The steel ring at the mouth of an autoclave's vessel is screwed to a front plate. At its top and bottom the ring has nothing for a screw to enter. A small part is wanted there, two to a machine, 800 a year.

- The ring is 437 mm across, of stainless steel 316, and can be welded on its outside.
- An M5 × 12 screw comes from the front through the 2 mm plate, parallel to the vessel's axis and 231 mm from it. The part lies against the plate's rear face.
- Above the upper one, a flange of the plate runs 243 mm from the axis.
- Load: the open door weighs 27 kg (disc 17, beams 7, lock 3), centred 260 mm in front of the plate, and someone may lean on its end, 500 mm out, with 150 N. If one screw took all the tilt over the 462 mm screw circle, it would see (265 × 260 + 150 × 500) / 462 = 310 N.
- It gets warm and damp, but is not seen.

All that is missing at these two places is a thread, so a small block of 304 plate welded to the ring will do. It is laser cut from 8 mm plate, which gives M5 ten turns of thread (8 / 0.8). The screw reaches 10 mm past the front plate, so it goes right through.

The block is 21.5 mm long and 18 wide. Its hole lies 12.5 mm from the welded edge, which puts the screw on its 231 mm radius. That edge is straight. Over 18 mm the ring curves away by only 9² / (2 × 218.5) = 0.2 mm, which the weld fills, so a curved cut would gain nothing.

At the weld, 310 N bends it with 310 × 12.5 / (18 × 8² / 6) = 20 MPa.

The outer end is 9 mm beyond the hole and stays 3 mm inside the flange above. Its corners have a 4 mm radius. The thread is cut after welding, so heat cannot distort it.

CAD program (FreeCAD, mm):

```python
"""Ring tab.

The origin is on the screw's axis, at the front plate's rear face.
x points away from the vessel's axis, z to the rear.
"""

import FreeCAD as App
import Part
from FreeCAD import Vector

RING_R = 218.5
RING_SCREW_R = 231

x_min = RING_R - RING_SCREW_R
tab = Part.makeBox(9 - x_min, 18, 8, Vector(x_min, -9, 0))

# Round the two edges along z at x = 9
corners = [
    e for e in tab.Edges
    if abs(e.BoundBox.ZLength - 8) < 1e-4 and abs(e.CenterOfMass.x - 9) < 1e-4
]
tab = tab.makeFillet(4, corners)

hole = Part.makeCylinder(2.5, 10, Vector(0, 0, -1))
result = tab.cut(hole)
Part.show(result)
```
